For storage, the starboard half of an aircraft's tailplane folds 90° forward about a vertical pin; a spring must swing it out again. The spring surrounds an 8.6 mm sleeve, between a fixed bar and the tailplane's lug 9.5 mm above it, both 4 mm thick. Taking the pin's axis and the bar's top as datum, each has a 1.6 mm hole at radius 5.67. With the half open, the lug's hole lies 216° anticlockwise from the bar's, seen from above, and folding turns the lug further anticlockwise. The spring must still give 45 N mm when open, to beat friction and sweep the half off the fin below it, but no more than 170 N mm folded, so that the lug's nylon isn't overloaded in storage. Make 100 a year.

Height decides this one: 9.5 mm between bar and lug. Stainless 301 wire of 1.1 mm at a pitch of 1.2 mm fits 6.6 turns from leg to leg into about 9 mm. The odd 0.6 turn brings the upper leg to its hole, 216° round.

It is a right-hand coil, so folding winds it tighter. On a mean diameter of 11 mm it starts with 9.9 mm inside; the extra quarter turn takes that to about 9.5 mm, still clear of the 8.6 mm sleeve.

The rate is 190,000 × 1.1⁴ / (64 × 11 × 6.52) = 61 N mm per radian, or 1.06 per degree. A preload of 50° gives 53 N mm open, and 140° gives 148 N mm folded. Stress there is 32 × 148 / (π × 1.1³) = 1,130 MPa.

The turns, pitch and diameter above are those of the fitted spring, with the half open. Made to that shape, it would give nothing open and only 95 N mm folded. So it is coiled with its upper leg 166° round instead of 216°: 6.46 turns from leg to leg, on a mean diameter of 11.24 mm and at a pitch of 1.23 mm. The program draws this free shape. Turning the half forward through 50° as it is fitted winds in the preload.

Both legs run parallel to the pin and stand in their holes. Folded, the upper one presses on the lug with 148 / 5.67 = 26 N.

The part in build123d (millimetres):

```python
"""Starboard tail spring in its free shape; fitting it with the tailplane open winds it on by 50 degrees."""

import math
from collections import namedtuple
from build123d import *

Spring = namedtuple("Spring", "wire pitch mean turns low high preload depth", defaults=[0])
TAIL_SPRING = Spring(1.1, 1.2, 11, 6.6, 2.2, 3.5, 50)  # as fitted, with the tailplane open
LEG_BEND = 1.25
COIL_SEAT = 0.75


def coil_angle(spring):
    return 360 * spring.turns - 2 * math.degrees(math.atan2(LEG_BEND * spring.wire, spring.mean / 2))


def spring_path(spring, hand):
    """Centre line: a leg rises to z = 0 on the x axis, the coil winds up (hand 1: to the right), a second leg rises from it."""
    bend, turn = LEG_BEND * spring.wire, coil_angle(spring)
    coil = Edge.make_helix(spring.pitch, spring.pitch * turn / 360, spring.mean / 2, (0, 0, COIL_SEAT * spring.wire), lefthand=hand < 0)
    coil = coil.rotate(Axis.Z, hand * (360 * spring.turns - turn) / 2)
    edges = [coil]
    for end, up, leg in ((0, -1, spring.low), (1, 1, spring.high)):
        way = (coil % end) * up
        knee = coil @ end + Vector(way.X, way.Y).normalized() * bend * (1 - abs(way.Z)) + Vector(0, 0, up * bend * math.hypot(way.X, way.Y))
        edges += [Edge.make_tangent_arc(coil @ end, way, knee), Edge.make_line(knee, knee + Vector(0, 0, up * leg))]
    return edges


def free_shape(spring):
    """Unwound by its preload; the wire keeps its length, and the coil its height."""
    turns = spring.turns - spring.preload / 360
    growth = spring.turns / turns
    return spring._replace(pitch=spring.pitch * growth, mean=spring.mean * growth, turns=turns)


spring = free_shape(TAIL_SPRING)
hand = 1

coil, low_bend, low_leg, high_bend, high_leg = spring_path(spring, hand)
with BuildPart() as wire:
    with BuildSketch(Plane(low_leg @ 1)):
        Circle(spring.wire / 2)
    sweep(path=Wire([low_leg.reversed(), low_bend.reversed(), coil, high_bend, high_leg]))

result = wire.part
```
